- Job: the upright axis on which a ball machine's body turns ±20° over its chassis. It also keeps the two together when the body is lifted.
- Datum: top face of the chassis, heights upward.
- Chassis: 2 mm sheet with a 10.2 mm hole; the ground is 25 below its underside.
- Thrust bearing 12 x 26 x 9, its top at 29.5, against the body's floor.
- Plain bush in the body: bore 12, from 31.5 to 40.5. It must turn freely without lifting noticeably.
- Load: a shot's recoil, 940 N sideways for 3 ms at the bush. The chassis, about 25 N, hangs on the pin when the machine is carried.
- Dry outdoor use, with dust.
- 3,000 a year.

The pin has to stand square on thin sheet and carry a bearing and a bush on one axis, so I turn it in one piece from free-cutting steel and zinc-plate it.

A 26 mm collar, 20.5 high, fills the space from the chassis to the thrust bearing and gives the pin a broad foot. Below it an M10 stud, 18 long, takes washer and lock nut and stays clear of the ground.

The 11.98 journal is 20.2 long and ends 0.2 above the bush. A washer under the M8 nut therefore clamps on the shoulder, not on the bush, and the body still turns.

Taking the recoil as steady, the journal's root sees 940 x 15.5 / 169 = 86 MPa. The collar, tipping on its edge, pulls the stud with 940 x 36 / 13 = 2.6 kN, or 45 MPa. A 5 mm hexagon socket in the lower end holds the pin while its nut is tightened.

CAD program (CadQuery, mm):

```python
"""Pivot pin."""

import math

import cadquery as cq

SHEET = 2
ROLLER_H = 29.5
THRUST_BORE = 12
THRUST_H = 9
PIVOT_COLLAR, PIVOT_STUD, PIVOT_PLAY, PIVOT_EDGE = 26, 18, 0.2, 1
HUB_H = 8
AXLE_STUD = 14


def stepped(steps, z=0, edge=0.5):
    shaft = cq.Workplane("XY")
    for diameter, length in steps:
        shaft = shaft.union(cq.Workplane("XY", origin=(0, 0, z)).circle(diameter / 2).extrude(length))
        z += length
    if edge:
        shaft = shaft.faces("<Z or >Z").edges().chamfer(edge)
    return shaft


def key_socket(body, z, flats, depth):
    """Subtracts a hexagon socket, by which a stud is held while its nut goes on, and the drill's hole beyond it."""
    base = cq.Workplane("XY", origin=(0, 0, z))
    hexagon = base.polygon(6, flats / math.cos(math.pi / 6)).extrude(depth)
    drill = base.circle((flats - 0.1) / 2).extrude(depth + 1.5)
    return body.cut(hexagon).cut(drill)


PIVOT_STEPS = [(10, PIVOT_STUD), (PIVOT_COLLAR, ROLLER_H - THRUST_H), (THRUST_BORE - 0.02, THRUST_H + SHEET + HUB_H + 1 + PIVOT_PLAY), (8, AXLE_STUD)]
PIVOT_KEY = (5, 5)

pin = stepped(PIVOT_STEPS, -PIVOT_STUD, PIVOT_EDGE)  # M10 below, M8 above
pin = key_socket(pin, -PIVOT_STUD, *PIVOT_KEY)

result = pin
```
